A belt drives the turning axis of a waterjet head. Its servo motor stands on this plate, which slides to tension the belt. Positions are from the motor's axis, with X along the belt.
- Motor: 60 mm square flange, 7.5 mm thick; spigot 50 x 3 mm; four M5 screws on a 70 mm circle, at 45 degrees, put in from the motor's side. The shaft and its pulley point down through the plate.
- Case: a flat bed of 67 x 92.4 mm with corners of 8 mm radius, and M5 threads at X ±20, Y ±39.
- Adjustment: 1.5 mm each way along X, with the motor in place.
- Cover and cap: they go on over the motor once the belt is tight. Their openings are 62 mm long in X, centred on the motor's middle position.
- Load: 1.27 N m on a motor pulley of 17.2 mm pitch radius.
- A cable bracket stands on the plate, held by M3 screws at X ±6, Y -38.
- Dry, inside a sealed housing.
- 200 plates a year.

The plate must slide straight and then stay put. It is 64 x 92 mm, so in its bed it has 1.5 mm of travel each way along the belt and only 0.2 mm of play each side across it. The bed keeps the motor square to the belt while it is tensioned. Not all of the travel can be used in the end: the 62 mm openings of the cover and cap leave the 60 mm motor only 1 mm each way. The belt's nominal length puts the motor in the middle. A belt that comes tight more than 1 mm from there must be changed, or the cover won't go on.

Four slots, 5.5 mm wide and 3 mm between centres, give the same travel. They lie at Y ±39, outside the 60 mm motor, so a key reaches their screws with the motor fitted. The torque makes a difference of 1.27 / 0.0172 = 74 N between the belt's two strands, and the clamped screws hold the sum of their pulls by friction.

The 50 mm H7 bore centres the motor and lets its pulley through. The motor's screws come from above, so the plate itself is threaded. At 7.94 mm it gives M5 about 1.6 diameters of thread.

It is milled from 6061-T6 and anodised. Two M3 threads take the cable bracket.

The part in OpenSCAD (millimetres):

```openscad
// C motor plate.

$fn = 96;

CLEAR_M5 = 5.5;
LEAD_IN = 0.5;
MOTOR_BOLTS = [35, 4, 45];  // radius, number, first angle
MOTOR_M = 5;
MOTOR_SPIGOT = 50;
PLATE_SIZE = [64, 92, 7.94];
PLATE_R = 8;
PLATE_SLOTS = [for (i = [-1, 1], j = [-1, 1]) [i * 20, j * 39]];
TAKE_UP = 1.5;
HOLDER_SCREW = [6, 11];
HOLDER_BACK = -49;

t = PLATE_SIZE[2];
eps = 0.01;

// A hole that goes down from z = 0.
module bore(d, depth) {
    translate([0, 0, -depth - eps])
        cylinder(d = d, h = depth + 2 * eps);
}

// A bore with a lead-in.
module seat(d, depth) {
    r = d / 2;
    rotate_extrude($fn = 192)
        polygon([
            [0, eps],
            [r + LEAD_IN + eps, eps],
            [r, -LEAD_IN],
            [r, -depth - eps],
            [0, -depth - eps]
        ]);
}

module plate_outline() {
    offset(r = PLATE_R)
        square([PLATE_SIZE[0] - 2 * PLATE_R, PLATE_SIZE[1] - 2 * PLATE_R], center = true);
}

module take_up_slot() {
    hull()
        for (i = [-1, 1])
            translate([i * TAKE_UP, 0])
                circle(d = CLEAR_M5);
}

module motor_plate() {
    difference() {
        linear_extrude(t)
            plate_outline();

        for (p = PLATE_SLOTS)
            translate([p[0], p[1], -eps])
                linear_extrude(t + 2 * eps)
                    take_up_slot();

        translate([0, 0, t])
            seat(MOTOR_SPIGOT, t);  // H7

        for (k = [0 : MOTOR_BOLTS[1] - 1])
            rotate([0, 0, MOTOR_BOLTS[2] + k * 360 / MOTOR_BOLTS[1]])
                translate([MOTOR_BOLTS[0], 0, t])
                    bore(MOTOR_M, t);
    }
}

module holder_screws() {
    for (i = [-1, 1])
        translate([i * HOLDER_SCREW[0], HOLDER_BACK + HOLDER_SCREW[1], t])
            bore(3, t);
}

difference() {
    motor_plate();
    holder_screws();
}
```
